The thigh strut of a worn load-carrying frame changes length between hip and knee. This part is its fixed upper half. Datum: its top end, 86 mm below the hip pivot and 349 mm above the knee.

- Top: sits on a plug 28.5 mm across and 34 mm long, against a shoulder 31.75 mm across. M5 bolts cross sideways at 10 and 24 mm.
- Bottom: takes a flanged liner, 28.5 mm across, 50 mm long, with a lip of 31.75 mm. An M5 setting bolt crosses fore and aft, 14 mm inside the mouth.
- A 25.4 mm inner strut slides in the liner. Its upper end lies 112 mm below the datum and moves 30 mm either way.
- Bending grows evenly from nil at the hip to 47 N m at the knee.
- Sweat and daily handling.
- 20 a year.

Plug and shoulder leave room for a stock tube of 31.75 x 1.5 mm. Its 28.75 mm bore gives the plug 0.25 mm for adhesive. It is sawn and drilled from 7075-T6, so it needs no tooling. Sweat pits this alloy when bare, so the tube is black anodised after drilling.

The length follows from the longest setting. The inner strut's end is then 142 mm down, and the 50 mm liner should still be full, which asks for 192 mm. I make it 195.

Two 5.3 mm holes at 10 and 24 mm run sideways. One at 181 mm runs fore and aft, and so cuts the walls that bending loads most. The moment there is 47 x 267 / 435 = 29 N m. On the 800 mm³ left beside the hole that is 36 MPa, low for this alloy even with the hole's stress peak.

The part in OpenSCAD (millimetres):

```openscad
// Thigh outer tube. The origin is the middle of its top end; z runs down toward the knee, x sideways.

$fn = 96;

OUTER_D = 31.75;
OUTER_WALL = 1.5;
PLUG_BOLTS = [10, 24];
BOLT_HOLE = 5.3;
LINER_BOLT = 14;
THIGH_OUTER = 195;
eps = 0.01;

across_x = PLUG_BOLTS;
across_y = [THIGH_OUTER - LINER_BOLT];

module bolt_holes(heights, turn) {
    for (z = heights)
        translate([0, 0, z])
            rotate(turn)
                cylinder(h = OUTER_D + 2, d = BOLT_HOLE, center = true);
}

difference() {
    cylinder(h = THIGH_OUTER, d = OUTER_D);
    translate([0, 0, -eps])
        cylinder(h = THIGH_OUTER + 2 * eps, r = OUTER_D / 2 - OUTER_WALL);
    bolt_holes(across_x, [0, 90, 0]);
    bolt_holes(across_y, [90, 0, 0]);
}
```
